This is the only thing between the front leg of a gym bench and the floor. It must grip, leave no marks and allow for small bumps.

Above it is a steel plate 150 mm square and 6 mm thick with 5 mm corner radii, whose edges should not be exposed to toes or floors. The plate has four tapped M5 holes on a 108 mm square about its centre. The screws go in from below with 15 x 1 mm washers and heads 2.75 mm high, each tightening on a steel collar 8 mm outside and 3 mm long that stands against the plate. No metal may reach the floor.

Load: 4,250 N, straight down. The lifter's feet are beside it, so stay within 200 mm square. Quantity 4,000 a year, indoors, wiped with cleaning fluid.

Rubber gives the grip, and compression moulding suits a block whose hollows all open up or down. The foot is 160 mm square: the 150 mm plate plus a 5 mm rim, which rises 6 mm and hides the plate's edge.

The sole is 9 mm thick. A grid of 9.5 mm square pockets, 4 mm deep at 16.5 mm pitch, lets it give over small bumps, with 7 mm ribs between. The ribs and lands leave about 17,000 mm2 on the floor, so the pressure is only about 0.25 MPa.

Solid 24 mm lands surround the screws. Each has an 18 mm bore, 5.6 mm deep, which sinks the head 2.25 mm above the floor. The rubber left there is 3.4 mm thick against a 3 mm collar, so the washer squeezes it by 0.4 mm and then stops on steel. The 7.7 mm holes grip the 8 mm collars. The lower edge is rounded by 1.5 mm.

CAD program (CadQuery, mm):

```python
"""Front foot. The sole lies on z = 0; the rim stands round the foot plate."""

import cadquery as cq

PLATE = 6
CORNER_R = 5
FOOT, FOOT_R, FOOT_SOLE, FOOT_EDGE_R = 160, 10, 9, 1.5
FOOT_PLATE = 150
GRID, GRID_PITCH, POCKET, POCKET_DEEP = 9, 16.5, 9.5, 4
FOOT_SCREW_PITCH, FOOT_BORE, FOOT_LAND = 108, 18, 24
FOOT_HOLE = 7.7
COLLAR_L = 3
FOOT_SQUEEZE = 0.4
DIMPLE, DIMPLE_DEEP = 14, 2
SIDES = (-1, 1)
FOOT_SCREWS = [(a * FOOT_SCREW_PITCH / 2, b * FOOT_SCREW_PITCH / 2) for a in SIDES for b in SIDES]
FOOT_BORE_DEEP = FOOT_SOLE - COLLAR_L - FOOT_SQUEEZE

foot = (
    cq.Workplane("XY")
    .box(FOOT, FOOT, FOOT_SOLE + PLATE, centered=(True, True, False))
    .edges("|Z")
    .fillet(FOOT_R)
    .faces("<Z")
    .edges()
    .fillet(FOOT_EDGE_R)
)

recess = (
    cq.Workplane("XY", origin=(0, 0, FOOT_SOLE))
    .box(FOOT_PLATE, FOOT_PLATE, PLATE, centered=(True, True, False))
    .edges("|Z")
    .fillet(CORNER_R)
)

lands = (
    cq.Workplane("XY")
    .pushPoints([(0, 0)] + FOOT_SCREWS)
    .circle(FOOT_LAND / 2)
    .extrude(POCKET_DEEP)
)
pockets = (
    cq.Workplane("XY")
    .rarray(GRID_PITCH, GRID_PITCH, GRID, GRID)
    .rect(POCKET, POCKET)
    .extrude(POCKET_DEEP)
    .cut(lands)
)

dimple = cq.Workplane("XY").circle(DIMPLE / 2).extrude(DIMPLE_DEEP)
bores = cq.Workplane("XY").pushPoints(FOOT_SCREWS).circle(FOOT_BORE / 2).extrude(FOOT_BORE_DEEP)
holes = cq.Workplane("XY").pushPoints(FOOT_SCREWS).circle(FOOT_HOLE / 2).extrude(FOOT_SOLE)

result = foot.cut(recess).cut(pockets).cut(dimple).cut(bores).cut(holes)
```
